This is the outermost layer on each side of the manipulator's upper arm. Four pins cross the arm, and inner plates carry the ram forces between them. Your part lies over a 12 mm plastic side panel, holds the panel on, keeps the pins' ends in place and takes knocks from rocks and steelwork.

Take the shoulder pin as the origin, with x toward the elbow and y up. The pins are at (0, 0), (92, −82), (300, 0) and (221, 35) mm. Each ends in a spigot 15.97 mm across and 3.5 mm long, beyond a 22 mm shoulder, with an M8 thread in its end and a 30 mm washer under the screw. A hose clip with an M4 screw sits at (110, 24); the panel has a 6.6 mm hole behind it.

Sea water, 600 m. Two per arm, 24 a year, and weight out here costs lifting capacity.

The spigots are 3.5 mm long, so a 4 mm plate stands 0.5 mm proud of them and the end screws clamp it hard against the pins' shoulders. The holes are reamed to 16 mm, to hold the pins' ends without slop.

The outline is drawn taut round the four pins at a radius of 17 mm, which supports the whole of each 30 mm washer and leaves 9 mm of metal between each hole and the plate's edge. Toward the windows the least is 7.7 mm, between the hole at (221, 35) and the window nearest the elbow.

Since the inner plates carry the ram forces, most of the middle can go. Four windows leave a truss of bars from pin to pin, and all of them stay clear of the washers. Their corners are rounded to 3 mm.

I laser cut it from 316, which takes scrapes that would strip a coating, with the pin holes 1 mm small. A reamer follows the hole it is given, and a laser's error of about 0.1 mm in place could keep the plate off four spigots that have 0.03 mm of play, or 0.015 mm each way. So the four holes are bored on a mill in one set-up, each within 0.01 mm of its place, and then reamed. The pins can also shift 0.025 mm each way in the inner plates, which leaves 0.03 mm for the error of those plates' own holes. Passivation comes last. The clip's M4 thread goes straight through, at a node where the bars meet.

The model, in CadQuery:

```python
"""Arm truss."""

import cadquery as cq

UPPER_ARM = 300
TRUSS_T = 4
PIN_PILOT = 16
SHOULDER_CRANK = (221, 35)
ELBOW_ANCHOR = (92, -82)
TRUSS_CLIP = (110, 24)
UPPER_ARM_PINS = [(0, 0), ELBOW_ANCHOR, (UPPER_ARM, 0), SHOULDER_CRANK]

truss = cq.Workplane("XY").polyline(UPPER_ARM_PINS).close().offset2D(17).extrude(TRUSS_T)

for window in (
    [(14, -2), (82, -66), (98, 18)],
    [(111, 12), (100, -64), (112, -76), (196, -43)],
    [(124, 21), (204, -31), (211, 16), (201, 32)],
    [(217, -34), (284, -6), (237, 28), (223, 16)],
):
    truss = truss.cut(cq.Workplane("XY").polyline(window).close().extrude(TRUSS_T).edges("|Z").fillet(3))

truss = (
    truss.faces(">Z")
    .workplane(origin=(0, 0, TRUSS_T))
    .pushPoints(UPPER_ARM_PINS)
    .hole(PIN_PILOT)
    .pushPoints([TRUSS_CLIP])
    .hole(4)
)

result = truss
```
